This upright joins everything at the outer end of a lifting arm's jib; heights are from the lower bar's axis. On its inner side it takes two 45 mm square bars at 0 and 240 mm and a sloping brace at 469 mm; lugs on its two flanks hold the boom's pivot at 475 mm, where 48.8 mm of boom and bushes turn between them, and the lift cylinder's anchor at 0 mm, 115 mm out from the post's centre line. At worst the lower bar pushes outward with 10 kN while the cylinder pushes back with 3.5 kN and down with 1.55 kN; twin hose clips sit on one flank at 160 and 330 mm, welded caps close both ends, and 300 are needed a year.

The lugs lie flat on the flanks, so the post's width sets the gap between them. A 50 mm square tube gives the 48.8 mm boom 1.2 mm of play with no packing.

Bending is worst at the upper bar. Below it, 10 - 3.5 = 6.5 kN acts over 240 mm, less 1.55 kN at 115 mm: about 1.4 kN m. With a 5 mm wall the modulus is about 11.5 cm³, so the stress is some 120 MPa. Against S235's yield that is a factor of two. S355 makes it three, which leaves room for knocks and snagged loads.

The tube is sawn square, 519.5 mm long. It starts flush with the lower bar's underside and ends 22 mm above the boom's pivot, so the brace lands fully on it.

Two holes, drawn plain at 3 mm but tapped M3, take the clips' screws, and a 4 mm hole vents the closed tube.

The model, in FreeCAD:

```python
"""Jib post. X runs up the post from its lower end, 22.5 mm below the lower bar's axis. The heights below are from the floor."""

import FreeCAD as App
import Part
from FreeCAD import Vector

post_tube = (50, 50, 5, 7)
bar_tube = (45, 45, 3, 5)
vent_d = 4  # in closed tubes
lower_bar_z = 1900
bar_half = bar_tube[1] / 2
post_bottom, post_top = lower_bar_z - bar_half, 2397
post_clips = (2060, 2230)
clip_screw_d = 3


def rounded_bar(w, h, r, length):
    """A solid bar along X, with its long edges rounded."""
    bar = Part.makeBox(length, w, h, Vector(0, -w / 2, -h / 2))
    return bar.makeFillet(r, [e for e in bar.Edges if e.BoundBox.XLength > length / 2])


def make_tube(size, length):
    w, h, wall, r = size
    outside = rounded_bar(w, h, r, length)
    inside = rounded_bar(w - 2 * wall, h - 2 * wall, r - wall, length)
    return outside.cut(inside)


def side_hole(x, d):
    """A cutter through the post's wall on its -Y side."""
    return Part.makeCylinder(d / 2, post_tube[2] + 1, Vector(x, -post_tube[0] / 2, 0), Vector(0, 1, 0))


tube = make_tube(post_tube, post_top - post_bottom)
holes = [side_hole(z - post_bottom, clip_screw_d) for z in post_clips]
holes.append(side_hole(2 * bar_tube[1], vent_d))

result = tube.cut(holes).removeSplitter()
Part.show(result)
```
